- Floor of a robot's electronics box; one a year. Datum: middle of its underside.
- Stands on six M4 rods: x −130, −11, 152; y ±116.
- Boards on M3 standoffs, hole pitch and centre: 130 x 70 at (115, 48); 90 x 140 at (−142, 15); 150 x 90 at (105, −52).
- Lifting through at (−38, 0): battery 65 x 151, strap 20 x 188. Hand access below: (−134, 0).
- Plugs, 17 mm: (35, 35), (−146, −78).
- Socket 50 x 14 at (−96, −109); M3 at (−114, −95), (−78, −95).
- Brackets below, M3: (−151, −106), (−141, −106), (29, 98), (115, 98).
- M3 sideways: posts x ±190, z 15.5; side panels x ±178, z 11.5; end panels y ±116, z 11.5.
- Panels stand 408 x 255 apart.
- Load: 55 N, plus 100 N on any post.

A hand leaning on one corner is the hard case: the front posts stand 60 mm beyond the nearest rods, so 100 N bends the edge with 6,000 N mm. Flat 2 mm sheet would sag. Folded up 22 mm, the side flange alone offers 2 x 22² / 6 = 161 mm³, and 37 MPa is easy for 5052. The same flanges take the posts and panels.

So it is a laser-cut tray with open corners, 408 x 255 outside. The posts' screws are countersunk, so that the panels lie flat over them. Clinch nuts and standoffs are pressed into 4.2 mm holes.

The battery's well is 95 x 156, which leaves 15 mm for fingers at its long sides, and a cross slot lets the strap through. A hatch of 60 x 72 gives access below. Plug holes are 20 mm, for grommets, and brushing takes the burr off edges that leads pass over.

CAD program (CadQuery, mm):

```python
"""Shelf."""

import cadquery as cq

PLATE_T = 2
PANEL_T = 1
CLEAR = {3: 3.4, 4: 4.5, 5: 5.5}  # clearance holes, ISO 273
SUNK_D = 2.24 * 3  # countersink for M3, ISO 10642
CLINCH_D = 4.2  # hole for self-clinching M3 nuts and standoffs
GROMMET_HOLE = 20
DECK_X = -11
ROD_XS, ROD_Y = (-130, DECK_X, 152), 116
RODS = [(x, y) for y in (-ROD_Y, ROD_Y) for x in ROD_XS]
BATTERY_X = -38
BATTERY_W = 65
BATTERY_L = 151
BATTERY_ROD_Y = 86
STRAP_W = 20
STRAP_L = 2 * BATTERY_ROD_Y + 16
FINGER_ROOM, WELL_ROOM = 15, 2.5  # the battery lifts out through the shelf: room at its sides, and at its ends and round the strap
BOX_L, BOX_W, BOX_Z, BOX_H = 410, 260, 193, 245
LAP = 0.5  # play of the side panels under the end panels' returns
FRAME_L, FRAME_W = BOX_L - 2 * PANEL_T, BOX_W - 4 * PANEL_T - 2 * LAP
SIDE_SCREW_X, END_SCREW_Y, SCREW_INSET = 178, 116, 11.5
SHELF_H = 22
POST_MID = BOX_Z + BOX_H / 2
POST_SCREW_X, POST_SCREW_DZ = 190, 107
HATCH_X, HATCH_L, HATCH_W = -134, 60, 72  # under the drive board: the way to the steering gear
SHELF_GROMMETS = [(35, 35), (-146, -78)]
BUTTON_X = -146
BUTTON_Y = -120
BUTTON_SCREWS = [(-5, 14), (5, 14)]
SOCKET_X = -96
SOCKET_Y = -109
SOCKET_L = 50
SOCKET_W = 14
SOCKET_SCREWS = [(-18, 14), (18, 14)]
SERVICE_X = 72
SERVICE_Y = 118
SERVICE_SCREWS = [(-43, 20), (43, 20)]
BOARD_INSET = 5
# size along x and y, and centre
BOARDS = {
    "Power board": (140, 80, (115, 48)),
    "Drive board": (100, 150, (-142, 15)),
    "Processor board": (160, 100, (105, -52)),
}
SIDES = (-1, 1)


def folded(plane, width, length):
    """A sheet with both its sides folded up, centred along the plane's normal."""
    bend = 2 * PLATE_T
    return (
        cq.Workplane(plane)
        .moveTo(-width / 2, SHELF_H)
        .lineTo(-width / 2, bend)
        .tangentArcPoint((bend, -bend))
        .lineTo(width / 2 - bend, 0)
        .tangentArcPoint((bend, bend))
        .lineTo(width / 2, SHELF_H)
        .lineTo(width / 2 - PLATE_T, SHELF_H)
        .lineTo(width / 2 - PLATE_T, bend)
        .tangentArcPoint((-PLATE_T, -PLATE_T))
        .lineTo(-width / 2 + bend, PLATE_T)
        .tangentArcPoint((-PLATE_T, PLATE_T))
        .lineTo(-width / 2 + PLATE_T, SHELF_H)
        .close()
        .extrude(length / 2, both=True)
    )


def opening(x, y, length, width, radius):
    """The cutter for a rounded rectangular opening in the floor."""
    return (
        cq.Workplane("XY", origin=(x, y, 0))
        .rect(length, width)
        .extrude(PLATE_T)
        .edges("|Z")
        .fillet(radius)
    )


def standoff_feet(length, width, centre):
    """Where a board's standoffs are pressed into the sheet that carries it."""
    return [
        (centre[0] + i * (length / 2 - BOARD_INSET), centre[1] + j * (width / 2 - BOARD_INSET))
        for i in SIDES
        for j in SIDES
    ]


SHELF_STANDOFFS = [foot for board in BOARDS.values() for foot in standoff_feet(*board)]
BRACKET_SCREWS = [(BUTTON_X + x, BUTTON_Y + y) for x, y in BUTTON_SCREWS] + [(SERVICE_X - x, SERVICE_Y - y) for x, y in SERVICE_SCREWS]
SOCKET_NUTS = [(SOCKET_X + x, SOCKET_Y + y) for x, y in SOCKET_SCREWS]

x, y, bend = FRAME_L / 2, FRAME_W / 2, 2 * PLATE_T
shelf = folded("YZ", FRAME_W, 2 * (x - bend)).union(folded("XZ", FRAME_L, 2 * (y - bend - 1)))

# holes in the floor
for points, diameter in (
    (RODS, CLEAR[4]),
    (SHELF_STANDOFFS + SOCKET_NUTS, CLINCH_D),
    (SHELF_GROMMETS, GROMMET_HOLE),
    (BRACKET_SCREWS, CLEAR[3]),
):
    shelf = shelf.cut(cq.Workplane("XY").pushPoints(points).circle(diameter / 2).extrude(PLATE_T))

shelf = (
    shelf
    .cut(opening(SOCKET_X, SOCKET_Y, SOCKET_L + 0.6, SOCKET_W + 0.6, 1))
    .cut(opening(BATTERY_X, 0, BATTERY_W + 2 * FINGER_ROOM, BATTERY_L + 2 * WELL_ROOM, 4))
    .cut(opening(BATTERY_X, 0, STRAP_W + 2 * WELL_ROOM, STRAP_L + 2 * WELL_ROOM, 6))
    .cut(opening(HATCH_X, 0, HATCH_L, HATCH_W, 6))
)

# holes through both sides, and through both ends
shelf = shelf.cut(
    cq.Workplane("XZ")
    .pushPoints([(j * SIDE_SCREW_X, SCREW_INSET) for j in SIDES])
    .circle(CLINCH_D / 2)
    .extrude(FRAME_W, both=True)
)
shelf = shelf.cut(
    cq.Workplane("YZ")
    .pushPoints([(j * END_SCREW_Y, SCREW_INSET) for j in SIDES])
    .circle(CLEAR[3] / 2)
    .extrude(FRAME_L, both=True)
)

# countersunk holes for the posts
for j in SIDES:
    side = cq.Plane(origin=(0, j * y, POST_MID - POST_SCREW_DZ - BOX_Z), xDir=(1, 0, 0), normal=(0, j, 0))
    shelf = (
        shelf.copyWorkplane(cq.Workplane(side))
        .pushPoints([(i * POST_SCREW_X, 0) for i in SIDES])
        .cskHole(CLEAR[3], SUNK_D, 90, depth=PLATE_T)
    )

result = shelf
```
